- Seals the gap round the height-adjustable cutter motor of a robotic mower. Datum: the motor's axis, z from the ground, cutter at its lowest, mm.
- Moving cup inside: 86.3 across at its foot, z = 55. Plain and free for a fixing from 55.6 to 63.5; above that, keys reach radius 48.5.
- The cup rises 35 and doesn't turn.
- Fixed well outside: radius 67 at z = 88, 66.2 at its rim. The rim is flat at z = 118, from radius 66.2 to 69.3. A clamping ring comes down to 2 above it.
- A fixed guide round the cup reaches radius 51.2 and down to z = 99.
- Clippings, sap and spray from below; dry electronics above.
- The owner lifts the cutter by hand, so resistance must be low.
- One per mower, 20,000 a year.

The stroke is 35 in a ring-shaped gap about 15 wide, so the seal must fold. A flat diaphragm would have to stretch. Four pleats run between inside radii 55 and 63. They clear the guide at 51.2, and with a wall of 1.8 across the axis they stay inside the well.

I mould it at its full length, the lowest cut, so it is never pulled. At the top, 15.4 is left between cuff and neck. Square to their faces most of the eight walls are only 1.1 thick, so they stack to about 9 and leave room for the bends.

The lower cuff is 7 high and a hair smaller than the cup, ready for a tie round it. It ends below the guide even at the highest cut.

The upper end turns outward into a flange with a bead 2.5 high. The bead lies on the well's rim and is squeezed to 2, which seals and holds it at once.

EPDM stands sap and weather. The part is pressed round a core and blown off it.

The model, in OpenSCAD:

```openscad
// Bellows. Its cuff is tied on the cup's foot; its flange ends in a bead.

$fn = 240;

LEAD_IN = 0.6;
TIGHT = 0.04;  // of a press fit, on the radius
CUP_D = 88;
CUP_Z = [55, 150];
CUP_DRAFT = 0.5;
WELL_Z = 118;
PLEAT_R = [55, 63];
CUFF_HIGH = 7;
CUFF_WALL = 1.8;
BELLOWS_BEAD = [66.5, 68.9, 2.5];  // from and to radius; height, free
ARC_STEP = 8;  // degrees, along a rounded corner

// The points of a corner at p, between its neighbours, rounded to radius r.
function rounded(before, p, after, r) =
    let (
        a = (p - before) / norm(p - before),
        b = (after - p) / norm(after - p),
        turn = atan2(cross(a, b), a * b),
        side = sign(turn),
        heading = atan2(a[1], a[0]),
        start = p - a * r * tan(abs(turn) / 2),
        centre = start + side * r * [-a[1], a[0]],
        n = ceil(abs(turn) / ARC_STEP)
    )
    [for (i = [0:n])
        let (t = heading + turn * i / n)
        centre + side * r * [sin(t), -cos(t)]];

// The points round (x, y, corner radius).
function outline(corners) =
    let (
        n = len(corners),
        points = [for (c = corners) [c[0], c[1]]]
    )
    [for (k = [0:n - 1])
        each len(corners[k]) > 2
            ? rounded(points[(k + n - 1) % n], points[k], points[(k + 1) % n], corners[k][2])
            : [points[k]]];

// A profile of (radius, z) corners, to revolve about z.
module section(corners) {
    polygon(outline(corners));
}

CUFF_R = CUP_D / 2 - (CUP_Z[1] - CUP_Z[0]) * tan(CUP_DRAFT) - TIGHT;
CUFF_Z = CUP_Z[0] + LEAD_IN;

inner = PLEAT_R[0];
bead_in = BELLOWS_BEAD[0];
bead_out = BELLOWS_BEAD[1];
bead = BELLOWS_BEAD[2];
w = CUFF_WALL;
z0 = CUFF_Z + CUFF_HIGH;
z1 = WELL_Z - 5;
neck = inner + 3;

folds = [for (k = [1:7]) [PLEAT_R[k % 2], z0 + k * (z1 - z0) / 8, 0.6 * w]];

inside = [
    [CUFF_R, CUFF_Z],
    [CUFF_R, z0],
    [inner, z0, 1],
    each folds,
    [neck, z1],
    [neck, WELL_Z + 1.5, 1]
];

flange = [
    [bead_in, WELL_Z + 1.5],
    [bead_in + 0.4, WELL_Z + bead, 0.5],
    [bead_out - 0.4, WELL_Z + bead, 0.5],
    [bead_out, WELL_Z],
    [neck + w, WELL_Z, 0.5]
];

outside = [
    [neck + w, z1],
    each [for (k = [len(folds) - 1:-1:0]) folds[k] + [w, 0, 0]],
    [inner - 0.5, z0 - w, 1],
    [CUFF_R + w, z0 - w],
    [CUFF_R + w, CUFF_Z]
];

module bellows() {
    rotate_extrude()
        section(concat(inside, flange, outside));
}

bellows();
```
